A sweeper's 2 mm wheel axle is driven through a small bevel gear pressed onto its knurl, 200,000 a year. Its mate is an acetal bevel wheel on an upright shaft: 20 teeth, module 0.7, 20 degrees, shift -0.3, with teeth between radius 4.7 and 7.2 mm. The axle must turn twice as fast as that wheel. From the point where the axes cross, measured along the axle, a collar on the axle faces outward at 2 mm and the housing's wall stands at 7.9 mm. The housing leaves a radius of 4.7 mm round the axle. The mesh pushes the gear outward. In a full jam the teeth carry 28 N until a resettable fuse cuts the motor. The housing is greased.

Ten teeth give the step-up and keep the gear small: its rim is 8.4 mm across, with 0.5 mm to spare. PA6 is the unlike partner for an acetal wheel. A shift of +0.3 strengthens the roots of so few teeth and leaves about 0.9 mm over the bore at the thin end.

A slim nose, 3.6 mm across, reaches in to the axle's collar. The gear is pressed home against it, and that sets the mesh. At the back a 5 mm hub ends 0.2 mm from the housing's wall and takes the outward thrust there. The 1.94 mm bore grips over 5.5 mm.

The jam is the hard case. With 28 N, a mean module of 0.6, 2.7 mm of face and a form factor of 0.33, the roots see about 52 MPa. Damp PA6 yields at about 45 MPa, so a jam can leave the teeth bent, though a solid root gives way only at about 1.5 times that, 68 MPa. The gear depends on the fuse, so a jam test is needed.

CAD program (CadQuery, mm):

```python
"""Bevel pinion."""

import math
import cadquery as cq

DRAFT = 1.0
SHAFT_D = 2
GRIP = 0.06
PRESS_D = SHAFT_D - GRIP
SHAFT_CHAMFER = 0.2
COLLAR_D = 3.6
PRESSURE_ANGLE = 20
SHIFT = 0.3
THINNING = 0.05
HUB_D = 5
END_PLAY = 0.2
BEVEL_MODULE, BEVEL_TEETH, BEVEL_PINION_TEETH, BEVEL_FACE = 0.7, 20, 10, 2.5
BEVEL_PINION_BACK = 7.3
BEVEL_PINION_NOSE = 2
TURRET_L = 15.8


def polar(radius, angle, about=(0, 0)):
    return about[0] + radius * math.cos(math.radians(angle)), about[1] + radius * math.sin(math.radians(angle))


def lean(height, angle=DRAFT):
    return abs(height) * math.tan(math.radians(angle))


def turned(points):
    """Revolves a section of (radius, z) about the Z axis."""
    return cq.Workplane("XZ").polyline(points).close().revolve(360, (0, 0, 0), (0, 1, 0))


def post(d, tip, root):
    """A round boss that is d across at its tip and widens toward its root."""
    return turned([(0, tip), (d / 2, tip), (d / 2 + lean(root - tip), root), (0, root)])


def bore(d, mouth, end, lead):
    """A hole with a lead-in at its mouth."""
    return turned([(0, mouth), (d / 2 + lead, mouth), (d / 2, mouth + lead), (d / 2, end), (0, end)])


def flank(module, teeth, shift, thinning):
    """Root, start of the involute, its middle and the tip, each as radius and half the tooth's angle."""
    alpha, pitch_r = math.radians(PRESSURE_ANGLE), module * teeth / 2
    base_r, root_r = pitch_r * math.cos(alpha), pitch_r - module * (1.25 - shift)
    tip_r = pitch_r + module * min(1 + shift, 1.2)
    half = (module * (math.pi / 2 + 2 * shift * math.tan(alpha)) - thinning) / (2 * pitch_r) + math.tan(alpha) - alpha
    start = max(base_r, root_r)
    radii = [root_r, start, (2 * start + tip_r) / 3, tip_r]
    rolls = [math.acos(min(base_r / r, 1)) for r in radii]
    return [(r, math.degrees(half - math.tan(a) + a)) for r, a in zip(radii, rolls)]


def bevel_gap(teeth, mate, shift):
    """One tooth gap of a straight bevel gear whose apex is the origin."""
    cone = math.atan2(teeth, mate)
    virtual = teeth / math.cos(cone)
    points = flank(BEVEL_MODULE, virtual, shift, 2 * THINNING)
    points.append((points[-1][0] + BEVEL_MODULE / 2, points[-1][1]))
    pitch_point = cq.Vector(teeth, 0, mate) * (BEVEL_MODULE / 2)
    x_dir = cq.Vector(math.cos(cone), 0, -math.sin(cone))
    sections = []
    for size in (0.55, 1.3):
        center = (-BEVEL_MODULE * virtual / 2 * size, 0)
        root, start, middle, tip, clear = [
            [polar(r * size, side * (180 / virtual - angle), center) for side in (-1, 1)] for r, angle in points
        ]
        sections.append(
            cq.Workplane(cq.Plane(pitch_point * size, x_dir, pitch_point))
            .moveTo(*root[0])
            .lineTo(*root[1])
            .lineTo(*start[1])
            .threePointArc(middle[1], tip[1])
            .lineTo(*clear[1])
            .lineTo(*clear[0])
            .lineTo(*tip[0])
            .threePointArc(middle[0], start[0])
            .close()
            .val()
        )
    return cq.Workplane(obj=cq.Solid.makeLoft(sections, True))


front, face_cone, rim = BEVEL_PINION_BACK - BEVEL_FACE, 32, 4.2
back = TURRET_L / 2 - END_PLAY

pinion = turned([
    (0, front),
    (lean(front, face_cone), front),
    (rim, lean(rim, 90 - face_cone)),
    (rim, BEVEL_PINION_BACK),
    (0, BEVEL_PINION_BACK),
])
gap = bevel_gap(BEVEL_PINION_TEETH, BEVEL_TEETH, SHIFT)
for i in range(BEVEL_PINION_TEETH):
    pinion = pinion.cut(gap.rotate((0, 0, 0), (0, 0, 1), i * 360 / BEVEL_PINION_TEETH))

result = (
    pinion
    .union(post(COLLAR_D, BEVEL_PINION_NOSE, front))
    .union(post(HUB_D, back, BEVEL_PINION_BACK))
    .cut(bore(PRESS_D, BEVEL_PINION_NOSE, back, SHAFT_CHAMFER))
)
```
